Design the side plate that carries the arm catch on our folding drone. Two flank each arm root, against the sides of a 30 mm wide hinge fork, and hold a sprung catch between them.

Datum: the arm tube's axis at the end face of its root sleeve, x outward, z up. The neighbours, in (x, z):

- arm pivot, 4 mm: (5, −16.5)
- locating dowel in the fork, 3 mm: (−3.1, 8)
- two M3 threads in the fork: (−7.5, −6.7) and (−7, 0.3)
- catch pin, 4 mm: (48, 19.5)
- spring bar with M3 end threads: (65, 16.7)

The catch carries a 2.5 mm cross dowel, at (32, 17.5) when shut. The plate must stop it there, and leave it free while the catch lifts 11°.

Inboard of x = −2 the plate fits between two hub plates: 21.2 mm below and 13.8 mm above the datum, tilted 4° to the arm, which rises outward from them. In a 3 g landing the arm pushes the catch outward with about 110 N, shared by the pair. We need 1,600 a year.

Half of 110 N on a 4 mm pin in a 2 mm plate is 55 / 8 = 7 MPa of bearing pressure. Phenolic laminate takes that, and it is light and quick to rout, which counts at 1,600 a year. The plate is flat and has no hand, so one piece serves both sides.

Position comes from the 4 mm pivot hole and the 3 mm dowel hole, both cut to size. The M3 holes are 3.4 mm, so the screws only clamp and can't pull the catch out of line.

The catch's dowel runs in a slot 2.8 mm wide and 6 mm long. Its lower end stops the shut catch. The upper end leaves room past 11°, so opening is limited elsewhere.

Inboard, the outline keeps 0.2 mm off both hub plates. Beyond them it rises to carry the catch pin, then tapers to the spring bar. Two windows take out weight and leave a 6 mm rib between them, with a deeper band above that joins the catch pin to the root.

CAD program (FreeCAD, mm):

```python
"""Cheek. Drawn in the arm's x and z. The pivot and the fork's dowel locate it; its screws only clamp."""

import math
import FreeCAD as App
import Part
from FreeCAD import Vector

CLEAR = {2.5: 2.9, 3: 3.4}
sin = lambda degrees: math.sin(math.radians(degrees))
cos = lambda degrees: math.cos(math.radians(degrees))
turn = lambda p, angle: (p[0] * cos(angle) - p[1] * sin(angle), p[0] * sin(angle) + p[1] * cos(angle))
PLATE_T = 2
GAP = 35
BOARD_TOP = 438
RING_Z = BOARD_TOP + GAP
ROOT_R = 120
ROOT_Z = BOARD_TOP + 21.2
RISE = 4
PIVOT = (5, -16.5)
PIVOT_D = 4
FORK_DOWEL, FORK_DOWEL_D = (-3.1, 8), 3  # with the pivot it locates both cheeks
FORK_BACK = 106.5
FORK_HOLE_R = 112
CATCH_AT = (48, 19.5)
CATCH_LIFT = 11
DOWEL_AT, DOWEL_D = (-16, -2), 2.5  # from the catch's pin
BAR_AT = (65, 16.7)


def in_arm(r, z):
    """The arm's x and z of a place given by radius and height."""
    return turn((r - ROOT_R, z - ROOT_Z), -RISE)


CHEEK_HOLES = [in_arm(FORK_HOLE_R + 1, BOARD_TOP + h) for h in (14, 21)]


def plate(edges):
    return Part.Face(Part.Wire(edges)).extrude(Vector(0, 0, PLATE_T))


def outline(points, radius=None):
    """A polygon with rounded corners; a third number is that corner's own radius."""
    corners = [Vector(p[0], p[1], 0) for p in points]
    arcs = []
    for i, p in enumerate(corners):
        r = points[i][2] if len(points[i]) > 2 else radius
        u = (corners[i - 1] - p).normalize()
        v = (corners[(i + 1) % len(corners)] - p).normalize()
        half = u.getAngle(v) / 2
        reach = r / math.tan(half)
        middle = p + (u + v).normalize() * (r / math.sin(half) - r)
        arcs.append((p + u * reach, middle, p + v * reach))
    edges = []
    for arc, following in zip(arcs, arcs[1:] + arcs[:1]):
        edges.append(Part.Arc(*arc).toShape())
        edges.append(Part.LineSegment(arc[2], following[0]).toShape())
    return plate(edges)


def slot(start, end, length, width):
    """A slot of this overall length, midway between two points and along their line."""
    along = (end - start).normalize()
    side = Vector(-along.y, along.x, 0) * (width / 2)
    tip = along * (width / 2)
    middle = (start + end) * 0.5
    a = middle - along * ((length - width) / 2)
    b = middle + along * ((length - width) / 2)
    return plate([
        Part.LineSegment(a - side, b - side).toShape(),
        Part.Arc(b - side, b + tip, b + side).toShape(),
        Part.LineSegment(b + side, a + side).toShape(),
        Part.Arc(a + side, a - tip, a - side).toShape(),
    ])


def holes(spots, d):
    return [Part.makeCylinder(d / 2, PLATE_T, Vector(x, y, 0)) for x, y in spots]


DOWEL_ENDS = [Vector(*CATCH_AT, 0) + Vector(*turn(DOWEL_AT, -a), 0) for a in (0, CATCH_LIFT + 1)]

cheek = outline([(*in_arm(FORK_BACK, BOARD_TOP + 0.2), 2), (*in_arm(ROOT_R + 24, BOARD_TOP + 0.2), 10), (54, -5, 20), (72, 13, 6), (69, 22.5, 5), (50, 26, 30), (27, 25, 20),
                 (*in_arm(ROOT_R + 2, RING_Z - 0.2), 8), (*in_arm(FORK_BACK, RING_Z - 0.2), 2)])
cuts = [
    outline([(14, -16), (23, -16), (47, -3), (14, -3)], 2),
    outline([(14, 3), (53, 3), (60, 11), (14, 11)], 2),
    # the dowel stops the shut catch here; open, the catch lies on the spring bar
    slot(*DOWEL_ENDS, DOWEL_ENDS[0].distanceToPoint(DOWEL_ENDS[1]) + DOWEL_D + 0.1, DOWEL_D + 0.3),
]
cuts += holes(CHEEK_HOLES + [BAR_AT], CLEAR[3])
cuts += holes([PIVOT, CATCH_AT], PIVOT_D)
cuts += holes([FORK_DOWEL], FORK_DOWEL_D)

result = cheek.cut(cuts)
Part.show(result)
```
